We need 1,000 a year of a tool changer's light wrist-side body. Datum: axis and joint plane, z towards the robot.

1. Bolts to an ISO 9409-1-50-4-M6 flange, at most 24 mm above the joint.
2. Takes in a boss 68.4 across and 4.8 high; only the rims touch.
3. Holds two steel latch inserts about ±x: radii 29 to 37.5 and ±35°, tops at z 15.5, M4 threads at radius 32.5, 0 and ±28.5°. Each is pulled down with 870 N at x ±30.2.
4. Holds two bushes, 10.04 across and 10 long, at x ±22, mouths at z 5.2. Pins through them reach z 18.5. A torque of 60 Nm loads each with 1,360 N sideways at z 7.2; the one at +x also takes 600 N of side load, 1,490 N in all.
5. Seals on air tubes at 6 bar: 7 mm at (±6, -20.5), fed by G1/8 hoses, and 6 mm at (±11, 26.5), fed by M5. They are full size up to z 7.9 and end at 9.1.

The body is milled from 7075-T6 plate and anodised. A cup 5 mm deep leaves 0.2 mm over the boss, so the rims do the seating.

The insert seats are open at the joint and the rim, so an end mill reaches them from below. Above each seat 5.5 mm of metal remains for three countersunk M4 screws. The middle one takes the most, about 360 N. The bush seats see up to about 44 MPa. Behind them a 6.6 mm hole runs to z 19 and clears the pin tips.

Each air socket is 0.5 mm wider than its tube. Its O-ring groove lies from z 5.8 to 7.7, within the tube's full diameter, and leaves 1.25 mm for a 1.5 mm cord: 17% squeeze. The G1/8 ports break straight into the large sockets. The M5 ports lie in the sides of a rear block and reach the small sockets through a plugged cross drilling. The flange bolts are counterbored from the cup.

The model, in CadQuery:

```python
"""Robot housing."""

from math import asin, cos, degrees, radians, sin, sqrt
import cadquery as cq

BODY_R = 37.5
ROBOT_H = 21
BLOCK_W, BLOCK_Y, BLOCK_BLEND = 56.5, 43.5, 5
EDGE = 0.3
MARK_R, MARK_Z, MARK_DEPTH = 2.3, 3.5, 0.25  # engraved triangles that line up the halves
G18 = 9.728  # ISO 228 G1/8
CORE = {3: 2.5, 4: 3.3, 5: 4.2, 6: 5, 8: 7.3, G18: 8.8}  # tap drills
BOLT_R, REGISTER_D, SPIGOT_H, SPIGOT_LEAD = 25, 31.5, 3, 0.6
BOLT_D, DOWEL_D, DOWEL_DEPTH = 6.6, 6, 7
BOLT_HEAD_D, BOLT_HEAD_Z = 11, 11.4  # counterbores in the cup
PINHOLE_R, PINHOLE_D, PINHOLE_DEPTH = 18.5, 1.6, 4
MODULE_X, MODULE_Y, NOTCH_W, NOTCH_Z = 22.5, 40, 7.5, 13
SHOULDER_HOLE_D = 4.1
SHOULDER_Z = 9
CUP_R = 34.5
CUP_H = 5
SENSOR_W = 12
SENSOR_L = 26
SENSOR_R = 3.5
SENSOR_DEPTH = 4
CABLE_Z, CABLE_L = 7.5, 32
REAM_STOCK, REAM_SHORT = 0.2, 0.5
PIN_X = 22
PIN_ROOM_Z = 19
BUSH_D = 10
BUSH_SEAT = 10.2
INSERT_H = 15.5
INSERT_ANGLE = 35
SCREW_R, SCREW_ANGLE, SCREW_HOLE_D, SCREW_SINK_D = 32.5, 28.5, 4.5, 8.6  # DIN 74 Am4
INSERT_R = 29
SEAT_CORNER = 3.5
SEAT_PLAY = 0.1
AIR_ANGLE = 22.5  # axial drillings, on the bolt circle
PORT_ANGLE = 20
PORT_Z = 13
PORT_SEAT_D = 15
PORT_SEAT_R = 36
PORT_THREAD_L = 9
PORT_DRILL_L = 11
SIDE_PORT_Y, SIDE_PORT_Z, SMALL_THREAD_L, SMALL_DRILL_L = 32.5, 15, 6.5, 8
M8_THREAD_L = 4.3
M8_DRILL_L = 5.5
M5_THREAD_L, M5_DRILL_L, CROSS_X = 5.3, 6.5, 12
LONG_X = 6
LONG_D = 3
ROBOT_LONG_Z = 12
LARGE_Y, LARGE_D, LARGE_SOCKET_Z = -20.5, 7, 12.5
SMALL_AT, SMALL_D, SMALL_SOCKET_Z = (11, 26.5), 6, 9.5
SOCKET_PLAY, SOCKET_EDGE = 0.5, 0.2  # the nipples stay clear of their sockets at the rated torque
GLAND_DEPTH = 1.25
GLAND_W = 1.9
GLAND_Z = 5.8


def polar(r, angle):
    return r * cos(radians(angle)), r * sin(radians(angle))


def both(x, y):
    """A place and its mirror image across x = 0."""
    return [(x, y), (-x, y)]


SIDES = (0, 180)
BOLTS = [polar(BOLT_R, a) for a in range(45, 360, 90)]
PINHOLES = [polar(PINHOLE_R, a) for a in range(45, 360, 90)]
DOWEL = [(0, -BOLT_R)]
PINS, MODULES = both(PIN_X, 0), both(MODULE_X, MODULE_Y)
INSERT_HOLES = [polar(SCREW_R, a) for a in (-SCREW_ANGLE, 0, SCREW_ANGLE)]
SCREWS = INSERT_HOLES + [(-x, -y) for x, y in INSERT_HOLES]
AIR_X, AIR_Y = polar(BOLT_R, 90 - AIR_ANGLE)
SMALL_AXIAL, LARGE_AXIAL = both(AIR_X, AIR_Y), both(AIR_X, -AIR_Y)
SMALL, LARGE = both(*SMALL_AT), both(LONG_X, LARGE_Y)
NIPPLE_SIZES = ((LARGE, LARGE_D), (SMALL, SMALL_D))
PORTS = (PORT_ANGLE - 90, -PORT_ANGLE - 90)


def above(z, places):
    return [cq.Location((x, y, z)) for x, y in places]


def below(z, places):
    return [cq.Location((x, y, z), (1, 0, 0), 180) for x, y in places]


def around(angles, r, z, y=0):
    return [cq.Location((0, 0, 0), (0, 0, 1), a) * cq.Location((r, y, z), (0, 1, 0), 90) for a in angles]


def on_block(x, z):
    return [cq.Location((side * x, BLOCK_Y, z), (1, 0, 0), -90) for side in (1, -1)]


CABLE_WAY = on_block(0, CABLE_Z)[:1]
SIDE_PORTS = around([0], BLOCK_W / 2, SIDE_PORT_Z, SIDE_PORT_Y) + around([180], BLOCK_W / 2, SIDE_PORT_Z, -SIDE_PORT_Y)


def turned(*profile):
    """A tool turned about the z axis from points (diameter, z)."""
    points = [(d / 2, z) for d, z in profile]
    return cq.Workplane("XZ").polyline(points).close().revolve(360, (0, 0, 0), (0, 1, 0))


def counterbore(d, depth):
    return turned((0, 0), (d, 0), (d, -depth), (0, -depth))


def countersink(d):
    return turned((0, 0), (d, 0), (0, -d / 2))


def drill(d, depth):
    return turned((0, 0), (d, 0), (d, -depth), (0, -depth - 0.3 * d))


def tap(size, length, depth):
    core = CORE[size]
    return turned(
        (0, 0), (size, 0), (size, -length), (core, -length), (core, -depth), (0, -depth - 0.3 * core)
    )


def at(locations, tool):
    """Copies of a tool at the locations."""
    return cq.Workplane().newObject([tool.val().moved(loc) for loc in locations])


def mark():
    """The V-groove of a triangle that points along +x."""
    half = MARK_DEPTH + 0.05
    groove = cq.Workplane().polygon(3, 2 * MARK_R).offset2D(half).extrude(-MARK_DEPTH, taper=45)
    island = (
        cq.Workplane(origin=(0, 0, -MARK_DEPTH))
        .polygon(3, 2 * (MARK_R - 0.1))
        .extrude(MARK_DEPTH, taper=45)
    )
    return groove.cut(island)


def body():
    x, y = BLOCK_W / 2, sqrt(BODY_R**2 - (BLOCK_W / 2) ** 2)
    return (
        cq.Workplane()
        .moveTo(x, y)
        .lineTo(x, BLOCK_Y)
        .lineTo(-x, BLOCK_Y)
        .lineTo(-x, y)
        .threePointArc((0, -BODY_R), (x, y))
        .close()
        .extrude(ROBOT_H)
        .edges("|Z")
        .edges("<Y")
        .fillet(BLOCK_BLEND)
        .faces("|Z")
        .edges()
        .chamfer(EDGE)
    )


def insert_seat(play, outer):
    """An insert's seat, with play all around the insert."""
    r_in, r_out = INSERT_R - play, outer + play
    angle_in = INSERT_ANGLE + degrees(asin(play / r_in))
    angle_out = INSERT_ANGLE + degrees(asin(play / r_out))
    return (
        cq.Workplane()
        .moveTo(*polar(r_in, -angle_in))
        .lineTo(*polar(r_out, -angle_out))
        .threePointArc((r_out, 0), polar(r_out, angle_out))
        .lineTo(*polar(r_in, angle_in))
        .threePointArc((r_in, 0), polar(r_in, -angle_in))
        .close()
        .extrude(INSERT_H)
        .edges("|Z")
        .edges("<X")
        .fillet(SEAT_CORNER + play)
    )


spigot = (
    cq.Workplane(origin=(0, 0, ROBOT_H))
    .circle(REGISTER_D / 2)
    .extrude(SPIGOT_H)
    .faces(">Z")
    .edges()
    .chamfer(SPIGOT_LEAD)
)
housing = body().union(spigot)

# Cup, insert seats and sensor pocket
housing = housing.cut(cq.Workplane().circle(CUP_R).extrude(CUP_H))
for side in SIDES:
    seat = insert_seat(SEAT_PLAY, BODY_R + SEAT_CORNER)
    housing = housing.cut(seat.rotate((0, 0, 0), (0, 0, 1), side))
sensor_pocket = (
    cq.Workplane(origin=(0, 0, CUP_H))
    .rect(SENSOR_W, SENSOR_L)
    .extrude(SENSOR_DEPTH)
    .edges("|Z")
    .fillet(SENSOR_R)
)
housing = (
    housing.cut(sensor_pocket)
    .cut(at(CABLE_WAY, tap(4, SMALL_THREAD_L, SMALL_DRILL_L)))  # plugged until a sensor is fitted
    .cut(at(CABLE_WAY, counterbore(LONG_D, CABLE_L)))
    .cut(at(below(CUP_H, PINS), counterbore(BUSH_D, BUSH_SEAT)))
    .cut(at(below(CUP_H, PINS), counterbore(BOLT_D, PIN_ROOM_Z - CUP_H)))
)

# Robot flange
dowel_hole = turned(
    (0, 0),
    (DOWEL_D + 2 * EDGE, 0),
    (DOWEL_D, -EDGE),
    (DOWEL_D, -DOWEL_DEPTH),
    (DOWEL_D - REAM_STOCK, -DOWEL_DEPTH),
    (DOWEL_D - REAM_STOCK, -DOWEL_DEPTH - REAM_SHORT),
    (0, -DOWEL_DEPTH - REAM_SHORT - 0.3 * (DOWEL_D - REAM_STOCK)),
)
housing = (
    housing.cut(at(above(ROBOT_H, BOLTS), counterbore(BOLT_D, ROBOT_H)))
    .cut(at(above(ROBOT_H, BOLTS), countersink(BOLT_D + 2 * EDGE)))
    .cut(at(below(CUP_H, BOLTS), counterbore(BOLT_HEAD_D, BOLT_HEAD_Z - CUP_H)))
    .cut(at(above(ROBOT_H, DOWEL), dowel_hole))
    .cut(at(above(ROBOT_H, PINHOLES), drill(PINHOLE_D, PINHOLE_DEPTH)))
    .cut(at(above(ROBOT_H, SCREWS), counterbore(SCREW_HOLE_D, ROBOT_H - INSERT_H)))
    .cut(at(above(ROBOT_H, SCREWS), countersink(SCREW_SINK_D)))
)

# Notches and holes for the shoulder screws
notches = (
    cq.Workplane(origin=(0, 0, NOTCH_Z))
    .pushPoints(both(MODULE_X, MODULE_Y + NOTCH_W / 2))
    .slot2D(2 * NOTCH_W, NOTCH_W, 90)
    .extrude(ROBOT_H)
)
housing = (
    housing.cut(notches)
    .cut(at(above(NOTCH_Z, MODULES), counterbore(SHOULDER_HOLE_D, NOTCH_Z - SHOULDER_Z)))
    .cut(at(above(NOTCH_Z, MODULES), counterbore(3, NOTCH_Z)))
)

# Sockets with O-ring grooves
housing = (
    housing.cut(at(below(CUP_H, LARGE), drill(LARGE_D + SOCKET_PLAY, LARGE_SOCKET_Z - CUP_H)))
    .cut(at(below(CUP_H, SMALL), counterbore(SMALL_D + SOCKET_PLAY, SMALL_SOCKET_Z - CUP_H)))
    .cut(at(below(CUP_H, SMALL), drill(CORE[4], SIDE_PORT_Z - CUP_H)))
)
for places, d in NIPPLE_SIZES:
    housing = housing.cut(at(below(CUP_H, places), countersink(d + SOCKET_PLAY + 2 * SOCKET_EDGE)))
    housing = housing.cut(at(below(GLAND_Z, places), counterbore(d + 2 * GLAND_DEPTH, GLAND_W)))

# Air lines 1 and 2
housing = (
    housing.cut(at(above(ROBOT_H, SMALL_AXIAL), tap(5, M5_THREAD_L, M5_DRILL_L)))
    .cut(at(SIDE_PORTS, tap(5, SMALL_THREAD_L, BLOCK_W / 2 - CROSS_X)))
    .cut(at(on_block(CROSS_X, SIDE_PORT_Z), tap(4, SMALL_THREAD_L, BLOCK_Y - AIR_Y)))
)

# Air lines 3 and 4
housing = (
    housing.cut(at(above(ROBOT_H, LARGE_AXIAL), tap(8, M8_THREAD_L, M8_DRILL_L)))
    .cut(at(around(PORTS, BODY_R, PORT_Z), counterbore(PORT_SEAT_D, BODY_R - PORT_SEAT_R)))
    .cut(at(around(PORTS, PORT_SEAT_R, PORT_Z), tap(G18, PORT_THREAD_L, PORT_DRILL_L)))
    .cut(at(on_block(LONG_X, ROBOT_LONG_Z), tap(5, SMALL_THREAD_L, SMALL_DRILL_L)))
    .cut(at(on_block(LONG_X, ROBOT_LONG_Z), drill(LONG_D, BLOCK_Y - LARGE_Y)))
)

housing = housing.cut(at(around([-90], BODY_R, MARK_Z), mark()))

result = housing
```
